A cast tub at up to 105 °C loses heat through its sides into a plastic housing, and this part is to slow that. The tub is 78.6 x 54.6 mm in plan with 4.5 mm corners, and 9 mm high. On its long sides are four columns with 7 mm round ends centred at (±24, ±31) from the tub's centre, and an 18 mm round lug at (0, -32.5). Just 0.8 mm above the tub's rim is the flat underside of a plastic flange, 105 x 70 mm, to which the part can be fixed. Screw heads of 5.5 mm stand under that flange at (±48.5, ±27). Nothing loads it, and it is put on before the tub goes in. The order is 10,000 a year.

Hot metal on one side and no load suggest a soft ring that needs no fit. Aramid felt stands the heat and does not drip or melt; 8 mm sheet, self-adhesive on one face, is cut with a steel-rule die and stuck under the flange.

The inside follows the tub's outline with no gap, columns and lug included, because felt gives and an open gap would let air circulate.

The outside is 90 x 66 mm, which puts 5.7 mm of felt beside the walls. Its rounded corners stop 1 mm short of the screw heads, so a driver reaches them. Round the columns and the lug the outline swells to keep 4 mm of felt there; a plain rectangle of this size would be cut through at those places.

Hung from the flange, the felt covers all but the lowest 1.8 mm of the tub's side.

The model, in OpenSCAD:

```openscad
// Insulation jacket. Aramid felt round the chamber

$fn = 96;

TUB = [78.6, 54.6];
COLUMN_X = 24;
COLUMN_Y = 31;
COLUMN_D = 7;
CUT_OUT_AT = [0, -32.5];
CUT_OUT_SEAT = 18;
FELT_T = 8;
FELT_WEB = 4;
JACKET = [90, 66];

INNER_R = 1;
eps = 0.01;


module rounded_rectangle(size, r) {
    offset(r = r)
        square([size[0] - 2 * r, size[1] - 2 * r], center = true);
}

// With four columns, and the round lug, which carries a thermal switch (CUT_OUT).
module tub_outline(size = TUB, margin = 0) {
    offset(r = -INNER_R) offset(delta = INNER_R) union() {
        rounded_rectangle(size, 4.5 + margin);
        for (x = [-COLUMN_X, COLUMN_X])
            hull()
                for (y = [-COLUMN_Y, COLUMN_Y])
                    translate([x, y])
                        circle(d = COLUMN_D + 2 * margin);
        translate(CUT_OUT_AT)
            circle(r = CUT_OUT_SEAT / 2 + margin);
    }
}

module jacket() {
    difference() {
        linear_extrude(height = FELT_T)
            tub_outline(JACKET, FELT_WEB);
        translate([0, 0, -eps])
            linear_extrude(height = FELT_T + 2 * eps)
                tub_outline();
    }
}

jacket();
```
